Two small servo motors sit in the wrist fork of a welding robot, each behind a window in the fork's side, and each drives a toothed belt outside it. This part holds one motor and lets its belt be tensioned.

- Motor: 40 mm square, 0.6 kg, pilot Ø30 and 2.5 high, four M4 threads on Ø46 at 45°.
- Fork: flat milled face; window 45 mm long in the belt's direction, and across it from 21.5 mm on one side of the motor's axis to 30 mm on the other, where the motor's plugs stand out 8 mm; four M3 threads, ±26.5 mm along the belt and ±20 mm across it from the motor's axis.
- Motor and part go in together from outside.
- Belt: runs 10 mm above the face; working pull up to 56 N.
- Adjustment ±2 mm along the belt.
- The belt cover leaves 60 mm across.
- Two per robot, 800 a year.

The motor is smaller than its window, so a flat plate that bridges the window can carry it: motor inside, belt outside. The assembled pair goes in from outside.

3 mm steel is thick enough to swallow the 2.5 mm pilot, so that doesn't stand out toward the belt. The plate measures 66 × 50 mm, which covers the threads beside the window and stays inside the cover.

A 30.2 mm hole centres the motor, with four plain Ø4.5 holes for its screws. The four M3 slots are 3.4 mm wide and 7.4 mm long, along the belt, which gives ±2 mm. The motor then still clears the window's ends by 0.5 mm.

Every feature is a cut-out, so the laser makes it complete. Tumbling takes off the burrs, which would tilt the motor, and zinc keeps the sliding faces from rusting.

CAD program (build123d, mm):

```python
"""Motor plate."""

import math
from typing import NamedTuple
from build123d import *

CUT = Mode.SUBTRACT
CLEAR = {3: 3.4, 4: 4.5, 5: 5.5, 6: 6.6, 8: 9, 10: 11, 12: 14}  # clearance holes


def polar(r, angle):
    return r * math.cos(math.radians(angle)), r * math.sin(math.radians(angle))


def ring(pcd, count, start=0):
    return [polar(pcd / 2, start + 360 * k / count) for k in range(count)]


def grid(xs, ys):
    return [(x, y) for x in xs for y in ys]


class Servo(NamedTuple):
    """An AC servo motor with brake and encoder: flange, shaft and the lengths of its three sections."""
    frame: float
    pilot: float
    pcd: float
    screw: int
    flange: float
    shaft: float
    reach: float
    key: float
    stator: float
    brake: float
    encoder: float
    plug: float


SERVO_100 = Servo(40, 30, 46, 4, 6, 8, 21, 0, 54, 24, 18, 8)
SLIDE = 2
MOTOR_PLATE, MOTOR_PLATE_SPOTS = (66, 50, 3), grid((-26.5, 26.5), (-20, 20))


def corners(points, closed=True):
    """Edges along points (x, y) or (x, y, corner radius)."""
    spots, ends = [Vector(*p[:2]) for p in points], []
    for k, p in enumerate(spots):
        if len(points[k]) < 3 or not points[k][2]:
            ends.append((p, None, p))
            continue
        a, b, r = (spots[k - 1] - p).normalized(), (spots[(k + 1) % len(spots)] - p).normalized(), points[k][2]
        half = math.acos(a.dot(b)) / 2
        ends.append((p + a * (r / math.tan(half)), p + (a + b).normalized() * (r / math.sin(half) - r), p + b * (r / math.tan(half))))
    edges = []
    for k, (first, middle, last) in enumerate(ends):
        if middle is not None:
            edges.append(Edge.make_three_point_arc(first, middle, last))
        if (closed or k < len(ends) - 1) and (last - ends[(k + 1) % len(ends)][0]).length > 1e-6:
            edges.append(Edge.make_line(last, ends[(k + 1) % len(ends)][0]))
    return edges


def outline(points):
    face = Face(Wire(corners(points)))
    return face if face.normal_at().Z > 0 else -face


def oblong(x0, x1, y0, y1, r=0):
    return outline([(x0, y0, r), (x1, y0, r), (x1, y1, r), (x0, y1, r)])


def square(w, h, r=0):
    return oblong(-w / 2, w / 2, -h / 2, h / 2, r)


def disc(d, x=0, y=0):
    return Face(Wire.make_circle(d / 2, Plane(origin=(x, y, 0))))


def pad(face, shape, height, mode=Mode.ADD):
    """Extrudes a flat shape from a face, outward (or inward, if height is negative)."""
    return extrude(face * shape, amount=abs(height), dir=face.z_dir * math.copysign(1, height), mode=mode)


def punch(plane, spots, d):
    """Holes through the sheet that lies next to a plane."""
    for x, y in spots:
        pad(plane.offset(-7), disc(d, x, y), 14, CUT)


def slots(plane, spots, d, angle=0):
    for x, y in spots:
        pad(plane.offset(-7), Pos(x, y) * Rot(0, 0, angle) * square(d + 2 * SLIDE, d, d / 2), 14, CUT)


with BuildPart() as plate:
    pad(Plane.XY, square(*MOTOR_PLATE[:2], 4), MOTOR_PLATE[2])
    punch(Plane.XY, [(0, 0)], SERVO_100.pilot + 0.2)
    punch(Plane.XY, ring(SERVO_100.pcd, 4, 45), CLEAR[4])
    slots(Plane.XY, MOTOR_PLATE_SPOTS, CLEAR[3])

result = plate.part
```
